Where a servo's lead leaves its plastic case, it needs protection from dust, sharp bends and tugging. The lead is flat: three cores of 1.35 mm side by side. The opening is 5.7 x 2.8 mm with rounded corners, split along its middle between two case parts that screw together. Below the split the wall is 1.6 mm thick; above it, at most 1.1 mm, flush on the outside. A circuit board's edge lies 1.2 mm inside the thicker wall. A pull of 20 N on the lead should not reach the solder joints behind. The part is threaded onto the lead before soldering, then laid into the open half of the case. Some grease may reach it. 20,000 a year.

Nitrile rubber suits the job: it seals, bends with the lead and tolerates grease. It is press-moulded, with a blade that forms the lead's slot and draws out lengthwise.

Grip comes from two squeezes. The slot is 3.8 x 1.1 mm against a lead of 4.05 x 1.35 mm, so it is tight over its whole length. The neck is 6 x 3.2 mm in an opening of 5.7 x 2.8 mm, so closing the case presses it further onto the lead. Whether that holds 20 N has to be tested.

A flange of 7.6 x 3.8 mm inside keeps the grommet from being pulled out. It is 0.9 mm thick, which leaves 0.3 mm to the board. Outside, a sleeve begins at the same size and tapers over 1.4 mm, so the lead bends over soft rubber and not over the case edge. The neck is 0.05 mm longer than the thicker wall, so it drops in easily.

The part in build123d (millimetres):

```python
"""Grommet. The lead runs along x; the neck starts at x = 0."""

from math import radians, tan
from build123d import *

CASE_L = 41
SEAM_Z = 3
DECK_Z = 15.5
COVER_WALL = 1.7
DRAFT = 0.5
SLIP = 0.05  # the neck is longer than the thicker wall by this in all
NECK_W, NECK_H, NECK_R = 6, 3.2, 0.8
LEAD_SLOT_W, LEAD_SLOT_H = 3.8, 1.1  # smaller than the lead, so the grommet grips it over its whole length
FLANGE_W, FLANGE_H, FLANGE_T, SLEEVE_L, SLEEVE_TAPER = 7.6, 3.8, 0.9, 1.4, 12
GROMMET_X = CASE_L / 2 - COVER_WALL


def lean(height):
    """What the draft takes off one side over this height."""
    return height * tan(radians(DRAFT))


neck = CASE_L / 2 - lean(DECK_Z - SEAM_Z) - GROMMET_X
with BuildPart() as grommet:
    with BuildSketch(Plane.YZ):
        RectangleRounded(FLANGE_W, FLANGE_H, NECK_R)
    extrude(amount=-FLANGE_T)
    with BuildSketch(Plane.YZ):
        RectangleRounded(NECK_W, NECK_H, NECK_R)
    extrude(amount=neck + SLIP)
    with BuildSketch(Plane.YZ.offset(neck + SLIP)):
        RectangleRounded(FLANGE_W, FLANGE_H, NECK_R)
    extrude(amount=SLEEVE_L, taper=SLEEVE_TAPER)
    with BuildSketch(Plane.YZ.offset(-FLANGE_T)):
        SlotOverall(LEAD_SLOT_W, LEAD_SLOT_H)
    extrude(amount=FLANGE_T + neck + SLIP + SLEEVE_L, mode=Mode.SUBTRACT)

result = grommet.part
```
